- Anchors the lap belt of a 90 kg pilot in a small aircraft.
- It lies across the craft, in the 50 mm between the floor sheet and the underside of two seat rails. Datum: the bar's middle.
- Seat rails, 40 mm wide, cross at right angles on top; a vertical M10 at x = ±123.7 runs through rail, bar and floor.
- Belt end plates lie on top, clear of the seat's sides; vertical M10 at x = ±215, also through the floor.
- Each belt end pulls with up to 1.1 kN, forward and up at 50 degrees, when the pilot is thrown against it at 2.5 g.
- One needed a year. Dry conditions.

Each belt bolt is 91 mm outside a seat rail's bolt, so the bar is a short cantilever at both ends. The upward part of the pull, 0.84 kN, makes 77 N m at the rail bolt, and the forward part, 0.71 kN, makes 65 N m. On a drilled 50 x 50 x 2 mm tube they add up to about 28 MPa. This ignores any help from the floor sheet.

The 50 mm tube also fills the gap exactly, so the rail bolts clamp rail, bar and floor without packing. It is 6061-T6, sawn to 470 mm, which leaves 20 mm beyond the belt bolts' centres.

Four 15 mm holes go through both walls for bonded sleeves. They keep the tube from collapsing when the M10 bolts are tightened. A powder coat covers the cut ends, which sit near the belt.

CAD program (CadQuery, mm):

```python
"""Belt bar."""

from math import sqrt
import cadquery as cq

TUBE = 50
TUBE_WALL = 2
BEAM_AT = 475  # middle to a beam's centre line
SLEEVE_HOLE = 15
SEAT_RAIL_AT = 300  # where a seat rail crosses a floor rail
SEAT_RAIL_X = (BEAM_AT - SEAT_RAIL_AT) / sqrt(2)
BELT_BAR_LENGTH, BELT_X = 470, 215


def both(*xs):
    return [side * x for x in xs for side in (-1, 1)]


result = (
    cq.Workplane("YZ", origin=(-BELT_BAR_LENGTH / 2, 0, 0))
    .rect(TUBE, TUBE)
    .rect(TUBE - 2 * TUBE_WALL, TUBE - 2 * TUBE_WALL)
    .extrude(BELT_BAR_LENGTH)
    .faces(">Z")
    .workplane(origin=(0, 0, 0))
    .pushPoints([(x, 0) for x in both(SEAT_RAIL_X, BELT_X)])
    .hole(SLEEVE_HOLE)
)
```
